All cables and the air hose of a palletizing robot enter through one wall of a box on its base. Design that wall. Datum: the middle of the box's opening; sizes in mm.

- Seat: 300 wide, from 162 below to 142 above. Opening 230 × 220. M6 threads at (±128, ±125), (±128, ±42), (±43, ±125). Flat gasket, IP65.
- Power connector: flange 124 × 90, body 82 × 72, M5 screws at 110 × 65.
- Signal connector: flange 113 × 43, body 78 × 31, M4 screws at 103 × 32.
- One signal socket and one air fitting, each with M20 thread and a 30 nut; one M6 earth point.
- Behind the wall, on spacers 12 long: a 170 × 72 circuit board, M3 fixings at x 0 and ±80, y ±31. Its five buttons, 26 apart, stand 12.5 above its middle and are pressed by finger.
- A 152 × 30 cover closes over the buttons, with M4 screws at (±69, 0) and (±13, ±10) from the row's middle.
- 150 a year.

Everything behind the wall has to pass a 230 × 220 opening, so I arrange three rows. The two connectors stand side by side at the bottom, with 2.5 mm between their flanges. Signal socket, earth point and air fitting share the middle. The board comes on top, centred 66 above the datum, which leaves its upper edge 8 mm inside the opening.

The wall is a flat 4 mm plate of S235, laser-cut. At 4 mm I can tap the connector, cover and earth threads straight into it: an M5 gets five turns, an M6 four. That saves nuts behind the connectors and the cover. The tapped holes are drilled after cutting. They go right through, as do the board's six 3.4 mm holes, and the flat gasket seals none of them. With dry screws these 21 holes would let water into the box, and the plate would miss IP65. So every screw goes in with sealant. The board's six and the earth screw get neutral-cure silicone under the head, which keeps the earth thread clean for its contact. The other 14, at the connectors and the cover, get a removable liquid sealant on the thread. The cover's six need it afresh each time the cover has been off.

The outline is 280 × 274, so 12 mm of plate lies outside the screw rows and covers the gasket. Five 18 mm holes let a fingertip reach the buttons, if these stand about 10 mm tall on the board and so end 2 mm behind the plate. Powder coating protects the plate, but it would clog the threads and insulate the earth point. So all threads are masked, and on the back a 14 mm circle round the earth thread stays bare.

The model, in build123d:

```python
"""Connector panel."""

from collections import namedtuple
from functools import cache
from math import acos, atan2, ceil, copysign, cos, hypot, pi, radians, sin, tan
from build123d import *

AXES = (1, 2, 3, 5, 6)
LEAD_IN = 1
GASKET_SEATED = 0.8
BOX_END = 570
BOX_ASIDE = 75
METRIC = {3: (0.5, 3.4, 5.5, 2.5), 4: (0.7, 4.5, 7, 3), 5: (0.8, 5.5, 8.5, 4), 6: (1, 6.6, 10, 5), 8: (1.25, 9, 13, 6), 10: (1.5, 11, 16, 8),
          12: (1.75, 13.5, 18, 10), 16: (2, 17.5, 24, 14), 20: (2.5, 22, 30, 17)}
KEYS = {15: (5, 5, 3), 24: (8, 7, 4), 35: (10, 8, 5), 38: (10, 8, 5)}
X, Y, Z = Vector(1, 0, 0), Vector(0, 1, 0), Vector(0, 0, 1)


def corners_of(long, wide):
    return [(sx * long / 2, sy * wide / 2) for sx, sy in ((1, 1), (-1, 1), (-1, -1), (1, -1))]


def facing(at, up):
    """A plane through a point, looking along up. When up is -Y, its x and y run along X and Z."""
    return Plane(at, x_dir=Y if abs(up.X) > 0.99 else X - up * up.X, z_dir=up)


def level(z):
    return Plane.XY.offset(z)


def outline(corners):
    """A face from corners (x, y) or (x, y, radius)."""
    points, stops = [Vector(c[0], c[1]) for c in corners], []
    for k, p in enumerate(points):
        a, b = (points[k - 1] - p).normalized(), (points[(k + 1) % len(points)] - p).normalized()
        r, half = corners[k][2] if len(corners[k]) > 2 else 0, acos(max(-1, min(1, a.dot(b)))) / 2
        stops.append((p + a * (r / tan(half)), p + (a + b).normalized() * (r / sin(half) - r), p + b * (r / tan(half))) if r else (p,))
    edges = []
    for here, there in zip(stops, stops[1:] + stops[:1]):
        if len(here) > 1:
            edges.append(Edge.make_three_point_arc(*here))
        if (here[-1] - there[0]).length > 1e-6:
            edges.append(Edge.make_line(here[-1], there[0]))
    return Face(Wire(edges))


def belt(circles):
    """The face inside a belt that runs anticlockwise round circles (x, y, radius); it passes inside those of negative radius."""
    pairs = list(zip(circles, circles[1:] + circles[:1]))
    normals = [atan2(v - y, u - x) - acos((r - s) / hypot(u - x, v - y)) for (x, y, r), (u, v, s) in pairs]
    edges = []
    for k, (here, there) in enumerate(pairs):
        a, b = normals[k - 1], normals[k]
        sweep = (b - a) % (2 * pi) if here[2] > 0 else -((a - b) % (2 * pi))
        start, middle, end, away = (Vector(c[0] + c[2] * cos(t), c[1] + c[2] * sin(t)) for c, t in ((here, a), (here, a + sweep / 2), (here, b), (there, b)))
        edges += [Edge.make_three_point_arc(start, middle, end), Edge.make_line(end, away)]
    return Face(Wire(edges))


def disc(r, x=0, y=0):
    return Face(Wire.make_circle(r, Plane((x, y, 0))))


def oblong(x0, x1, y0, y1, r=0):
    return outline([(x0, y0, r), (x1, y0, r), (x1, y1, r), (x0, y1, r)])


def centred(long, wide, r=0):
    return oblong(-long / 2, long / 2, -wide / 2, wide / 2, r)


def oval(long, wide):
    return belt([((wide - long) / 2, 0, wide / 2), ((long - wide) / 2, 0, wide / 2)])


def pierced(face, *windows):
    return Face(face.outer_wire(), [w.outer_wire() for w in windows])


def discs(d, points):
    return [disc(d / 2, x, y) for x, y in points]


def prism(face, plane, start, end, edge=0, draft=0):
    """The face stands at start along the plane's normal, tapers by the draft toward end, and is rounded there."""
    way = plane.z_dir * copysign(1, end - start)
    foot = plane.offset(start) * face
    foot = foot if foot.normal_at().dot(way) > 0 else -foot
    body = Solid.extrude_taper(foot, way * abs(end - start), draft) if draft else Solid.extrude(foot, way * abs(end - start))
    return body.fillet(edge, max(body.faces(), key=lambda f: f.center().dot(way)).edges()) if edge else body


def upright(face, z0, z1, edge=0, draft=0):
    return prism(face, Plane.XY, z0, z1, edge, draft)


def turned(profile, plane=Plane.XY):
    """A body of revolution about the plane's normal, from corners (radius, height) or (radius, height, fillet)."""
    return plane * Solid.revolve(Plane.XZ * outline(profile), 360, Axis.Z)


def cut(*bodies):
    add(list(bodies), mode=Mode.SUBTRACT, clean=False)


Facing = namedtuple("Facing", "name at up size hole high", defaults=[0, 12])
Boring = namedtuple("Boring", "name at up d depth")
Spigot = namedtuple("Spigot", "name at up d depth clear")
Keyway = namedtuple("Keyway", "d z long")
Drilling = namedtuple("Drilling", "at up d depth kind tap", defaults=["drill", 0])
Screws = namedtuple("Screws", "plane points d long grip head", defaults=["Screw"])


def tapped(plane, points, d, depth, kind="drill"):
    return [Drilling(plane.from_local_coords(p), plane.z_dir, d, depth + ceil(2 * METRIC[d][0]), kind, depth) for p in points]


def into(screws):
    """The tapped holes of a set of screws."""
    plane, points, d, long, grip, _ = screws
    return tapped(plane.offset(-grip), points, d, long - grip + ceil(1.5 * METRIC[d][0]))


def placed(frame, screws):
    """The screws of a piece that stands at frame."""
    return screws._replace(plane=Plane(frame * screws.plane.location))


@cache
def hole_body(d, depth, tap=0, point=0, lead=0):
    core = (d - METRIC[d][0]) / 2 if tap else d / 2
    return turned([(0, 0), *([(d / 2 + lead, 0), (d / 2, -lead)] if lead else [(d / 2, 0)]), *([(d / 2, -tap), (core, -tap)] if tap else []), (core, -depth), (0, -depth - point * core)])


def removed_by(feature, point=0):
    if isinstance(feature, Keyway):
        wide, _, deep = KEYS[feature.d]
        return prism(oval(feature.long, wide), Plane((0, 0, feature.z), x_dir=Z, z_dir=X), feature.d / 2 - deep, feature.d / 2 + 1)
    plane = facing(feature.at, feature.up)
    if isinstance(feature, Facing):
        shape = centred(*feature.size, 10) if isinstance(feature.size, tuple) else disc(feature.size / 2)
        return prism(pierced(shape, disc(feature.hole / 2)) if feature.hole else shape, plane, 0, feature.high)
    if isinstance(feature, Spigot):
        r, out = feature.d / 2, feature.clear / 2
        return turned([(r - LEAD_IN, 0), (r, -LEAD_IN), (r, -feature.depth), (out, -feature.depth), (out, 0)], plane)
    return plane * (hole_body(feature.d, feature.depth, lead=LEAD_IN) if isinstance(feature, Boring) else hole_body(feature.d, feature.depth, feature.tap, point))


def machine(features, drill_angle=180):
    """Takes facings, bores, keyways and holes out of the part that is being built."""
    cut(*[removed_by(feature, tan(radians(90 - drill_angle / 2))) for feature in features])


Sheet = namedtuple("Sheet", "thick face flanges", defaults=[()])


def folded(thick, face, flanges, frame=Location()):
    """A flat face with its flanges. Each starts from an edge at "at", bends up by its angle, and goes on along its own face's x."""
    solids = [upright(face, 0, thick).moved(frame)] if face else []
    for flange in flanges:
        edge = frame * Pos(*flange.at) * Rot(0, 0, flange.heading)
        axis_z = thick + flange.radius if flange.angle > 0 else -flange.radius
        section = Plane.YZ * oblong(-flange.wide / 2, flange.wide / 2, 0, thick)
        solids.append(Solid.revolve(section, abs(flange.angle), Axis((0, 0, axis_z), -Y * copysign(1, flange.angle))).moved(edge))
        solids += folded(thick, flange.face, flange.flanges, edge * Pos(0, 0, axis_z) * Rot(0, -flange.angle, 0) * Pos(0, 0, -axis_z))
    return solids


BOX = Rot(0, 0, 90) * Pos(BOX_ASIDE, 0, 0)
PANEL_SEAT = Plane(BOX * Plane((0, BOX_END, 162), x_dir=-X, z_dir=Y).location)
PANEL = PANEL_SEAT.offset(GASKET_SEATED)
PANEL_THICK = 4
PANEL_SCREWS = Screws(PANEL.offset(PANEL_THICK), corners_of(256, 250) + corners_of(256, 84) + corners_of(86, 250), 6, 16, PANEL_THICK + GASKET_SEATED)
PANEL_SOCKETS = {"power": (-59, -66), "signal": (62, -66), "tool": (-75, 0), "air": (75, 0), "earth": (0, 0)}
Bulkhead = namedtuple("Bulkhead", "flange window holes screw")
BULKHEADS = {"power": Bulkhead((124, 90), (86, 76), (110, 65), 5), "signal": Bulkhead((113, 43), (82, 35), (103, 32), 4)}
BULKHEAD_FLANGE = 4
BOARD_AT = (0, 66)
BOARD_HOLES = [(x, s * 31) for x in (-80, 0, 80) for s in (-1, 1)]
BULKHEAD_SCREWS = [placed(Pos(*PANEL_SOCKETS[k]), Screws(level(PANEL_THICK + BULKHEAD_FLANGE), corners_of(*size.holes), size.screw, 8, BULKHEAD_FLANGE)) for k, size in BULKHEADS.items()]
STANDOFF_POINTS = [(BOARD_AT[0] + u, BOARD_AT[1] + v) for u, v in BOARD_HOLES]
BUTTON_PITCH, BUTTON_ROW, BUTTON_COVER_THICK = 26, 12.5, 4
BUTTONS = [(BUTTON_PITCH * (k - 2), BUTTON_ROW) for k in range(len(AXES))]
BUTTON_COVER_AT = Pos(BOARD_AT[0], BOARD_AT[1] + BUTTON_ROW, PANEL_THICK + GASKET_SEATED)
BUTTON_COVER_SCREWS = Screws(level(BUTTON_COVER_THICK), [(-69, 0), (69, 0), *corners_of(BUTTON_PITCH, 20)], 4, 10, BUTTON_COVER_THICK + GASKET_SEATED, "Button screw")
CONNECTOR_PANEL = Sheet(PANEL_THICK, pierced(
    centred(280, 274, 8), *discs(METRIC[6][1], PANEL_SCREWS.points), *discs(METRIC[3][1], STANDOFF_POINTS), *[Pos(*BOARD_AT) * hole for hole in discs(18, BUTTONS)],
    *[Pos(*PANEL_SOCKETS[k]) * centred(*size.window, 3) for k, size in BULKHEADS.items()], *discs(20.4, [PANEL_SOCKETS["tool"], PANEL_SOCKETS["air"]])))
# These threads and the board's holes go right through: all their screws go in with sealant, the board's and the earth screw under the head
PANEL_CUTS = [*[hole for screws in BULKHEAD_SCREWS for hole in into(screws)], *tapped(level(PANEL_THICK), [PANEL_SOCKETS["earth"]], 6, PANEL_THICK + 2),
              *into(placed(BUTTON_COVER_AT, BUTTON_COVER_SCREWS))]

with BuildPart() as panel:
    add(folded(*CONNECTOR_PANEL))
    machine(PANEL_CUTS)

result = panel.part
```
